- Output face of a press actuator: centres a spinning cylinder, clamps the thrust bearings and closes their grease room.
- Datum: output face, z rearward; angles counter-clockwise from the top, seen from the rear.
- Cylinder: bore 40 H7, 4 deep; three M6 on a 60 circle at 25°, 145° and 265°, with screws from behind.
- Bearing housing: 70 flange with its face at z = 7, bore 40 H7; O-ring in that face, mean diameter 45.5; three M3 threads on the 60 circle at 85°, 205° and 325°.
- Bearing outer ring, 34 to 40 across, starts at z = 9. Shims of 0.1 to 0.8 are available.
- Inside: locknut, 28 across, from z = 4; screw nose, 17 across, from z = 2.
- Load: 3 kN both ways, 8 kN in a jam; 1,000 rpm.
- Dust and ink mist outside. 300 a year.

Thrust toward the rear passes through this disc into the bearing's outer ring, so it is C45 with a lip that does the pushing. The lip is 39.96 across, which also centres the disc in the housing's bore. It ends at z = 8.7 and leaves 0.3 mm for a chosen shim, so the ring is clamped whatever the tolerances add up to. Its end, about 275 mm², sees 29 MPa at 8 kN.

The spigot for the cylinder is 40 h6 and 3 long, short of the bore's floor. I leave it closed, with a 2.5 mm floor, so that no second cover is needed to keep grease in. The 34 mm room behind it clears the screw's nose by 2.5 mm.

It is turned, with lip, room and rim in one chucking. M3 heads sink 3.4 mm, 0.4 below the face, so the cylinder seats flat. Plain 6.6 holes pass the M6 screws outside the O-ring.

The model, in build123d:

```python
"""Flange disc."""

from math import cos, radians, sin
from build123d import *

CLEARANCE = {2.5: 2.9, 3: 3.4, 4: 4.5, 6: 6.6, 10: 11}
COUNTERBORE = {2.5: 5, 3: 6, 4: 7.5, 10: 17}
EDGE, LEAD_IN, MOUTH = 0.3, 0.5, 0.2  # chamfers: broken edge, start of a fit, mouth of a small hole
PLAY = 0.04
FLANGE_D = 70
DISC_T = 7
FLANGE_CIRCLE = 60
FLANGE_ANGLE = 25
FLANGE_SCREW = 6
DISC_ANGLE, DISC_SEAT = FLANGE_ANGLE + 60, 3.4
SPIGOT_D, SPIGOT_L = 40, 3  # centres the driven part, 40 h6
DISC_LIP_L, DISC_ROOM_D, DISC_FLOOR = 1.7, 34, 2.5
THRUST_BEARING = JOURNAL_D, THRUST_D, THRUST_W = 17, 40, 12  # a matched pair of 7203, back to back: clamped by the locknut, they have their ground-in light preload


def around(circle, count, start=0):
    """Points evenly spaced on a pitch circle."""
    return [(circle / 2 * cos(radians(start + k * 360 / count)), circle / 2 * sin(radians(start + k * 360 / count))) for k in range(count)]


def section(outside, bore=()):
    """Half section of a turned piece. Corners are (diameter, z), with a chamfer as a third size, or a radius if that is negative."""
    corners = [*outside, *reversed(bore or [(0, outside[0][1]), (0, outside[-1][1])])]
    with BuildSketch(Plane.XZ) as half:
        with BuildLine():
            Polyline([(d / 2, z) for d, z, *_ in corners], close=True)
        make_face()
        for d, z, size in (c for c in corners if len(c) == 3):
            corner = half.vertices().sort_by_distance((d / 2, z, 0))[0]
            chamfer(corner, size) if size > 0 else fillet(corner, -size)
    return half.sketch


def hole_tool(*steps, flat=False):
    """What a drill takes out below z = 0: corners (diameter, depth), ending in the drill's point or flat."""
    d, depth = steps[-1]
    with BuildPart() as tool:
        revolve(section([(a, -b) for a, b in steps], [(0, 0), (0, -depth if flat else -depth - 0.3 * d)]), Axis.Z)
    return tool.part


def drilled(d, depth):
    return hole_tool((d + 2 * MOUTH, 0), (d, MOUTH), (d, depth))


def counterbored(d, seat, depth):
    return hole_tool((COUNTERBORE[d] + 2 * MOUTH, 0), (COUNTERBORE[d], MOUTH), (COUNTERBORE[d], seat), (CLEARANCE[d], seat), (CLEARANCE[d], depth))


def front(z):
    """Turns a hole tool round, to enter a face at z that looks toward -z."""
    return Location((0, 0, z), (180, 0, 0))


FLANGE_HOLES = around(FLANGE_CIRCLE, 3, FLANGE_ANGLE)
DISC_HOLES = around(FLANGE_CIRCLE, 3, DISC_ANGLE)
DISC_OUTSIDE = [(SPIGOT_D, -SPIGOT_L, LEAD_IN), (SPIGOT_D, 0), (FLANGE_D, 0, LEAD_IN), (FLANGE_D, DISC_T, MOUTH), (THRUST_D - PLAY, DISC_T), (THRUST_D - PLAY, DISC_T + DISC_LIP_L, EDGE)]
DISC_INSIDE = [(0, -SPIGOT_L), (0, DISC_FLOOR - SPIGOT_L), (DISC_ROOM_D, DISC_FLOOR - SPIGOT_L, -3), (DISC_ROOM_D, DISC_T + DISC_LIP_L, EDGE)]

with BuildPart() as disc:
    revolve(section(DISC_OUTSIDE, DISC_INSIDE), Axis.Z)
    with Locations(FLANGE_HOLES), Locations(front(0)):
        add(drilled(CLEARANCE[FLANGE_SCREW], DISC_T), mode=Mode.SUBTRACT)
    with Locations(DISC_HOLES), Locations(front(0)):
        add(counterbored(3, DISC_SEAT, DISC_T), mode=Mode.SUBTRACT)

result = disc.part
```
